Needed: the wiping blade at the back of a robot floor scrubber's squeegee, 200 a year plus spares. It lies against the rear face of a plastic core, an arc of 766 mm radius that spans 426 mm to each side and stands from 25 to 50 mm above the floor, with a steel beam directly on top. A steel band presses it on from behind, between 19 and 49 mm up. Two 5 mm pegs stick out of the core 32 mm up, at 17.5 degrees to each side of straight behind. Two 4.2 mm screws hold the ends, 36 mm up at 32.1 degrees. It must wipe at least 840 mm and pass a 1,050 mm door. The squeegee rests on this blade and a second one at the core's front face with about 60 N in all, drags them forward through soapy water, and lays them over by about 3 mm.

The edge has to bend and follow the floor for hours in soapy water, so I choose natural rubber, which is supple and wears well. It would swell in oil, but here it meets soapy water. Cutting it from 4 mm sheet needs no mould, and the sheet bends easily to a 766 mm radius.

It is 50 mm tall and fills the space from floor to beam. The lowest 19 mm stand free under the band and can lay over as the blade drags. At 37.2 degrees to each side it wipes 931 mm and runs about 40 mm past the core at each end.

The pegs pass through slots 18 mm long and 6 mm high. They fix the blade's height but let it shift along the arc while the band is tightened. The end holes are 4.5 mm. All holes mirror about the middle, so a worn blade can be turned round to use its other lower edge.

The part in CadQuery (millimetres):

```python
"""Rear blade."""

import math

import cadquery as cq

SIDES = (-1, 1)
BLADE_Y, BLADE_R, BLADE_ARC, BLADE_THICK, BLADE_HEIGHT = -450, 770, 37.2, 4, 50
REAR_CENTRE = BLADE_Y + BLADE_R
CLAMP_ANGLE = 32.1
PEG_ANGLE = 17.5
BAND_SCREW_Z = 36


def bearing(angle):
    a = math.radians(angle)
    return cq.Vector(math.sin(a), math.cos(a), 0)


def arc_point(radius, angle):
    out = bearing(180 - angle) * radius
    return (out.x, REAR_CENTRE + out.y)


def on_arc(centre_y, radius, angle, z):
    """A plane on an arc that bows to the rear; the angle runs from straight behind toward the right."""
    way = bearing(180 - angle)
    origin = cq.Vector(0, centre_y, z) + way * radius
    return cq.Plane(origin, xDir=cq.Vector(0, 0, 1).cross(way), normal=way)


CLAMP_SEATS = [on_arc(REAR_CENTRE, BLADE_R - BLADE_THICK, s * CLAMP_ANGLE, BAND_SCREW_Z) for s in SIDES]
PEG_SEATS = [on_arc(REAR_CENTRE, BLADE_R - BLADE_THICK, s * PEG_ANGLE, BAND_SCREW_Z - 4) for s in SIDES]
inner = BLADE_R - BLADE_THICK

strip = (
    cq.Workplane("XY")
    .moveTo(*arc_point(inner, -BLADE_ARC))
    .threePointArc(arc_point(inner, 0), arc_point(inner, BLADE_ARC))
    .lineTo(*arc_point(BLADE_R, BLADE_ARC))
    .threePointArc(arc_point(BLADE_R, 0), arc_point(BLADE_R, -BLADE_ARC))
    .close()
    .extrude(BLADE_HEIGHT)
)

for seat in CLAMP_SEATS:
    strip = strip.cut(cq.Workplane(seat).workplane(offset=-1).circle(4.5 / 2).extrude(10))

peg_slot = cq.Sketch().rect(18, 6).vertices().fillet(2.5)
for seat in PEG_SEATS:
    strip = strip.cut(cq.Workplane(seat).workplane(offset=-1).placeSketch(peg_slot).extrude(10))

result = strip
```
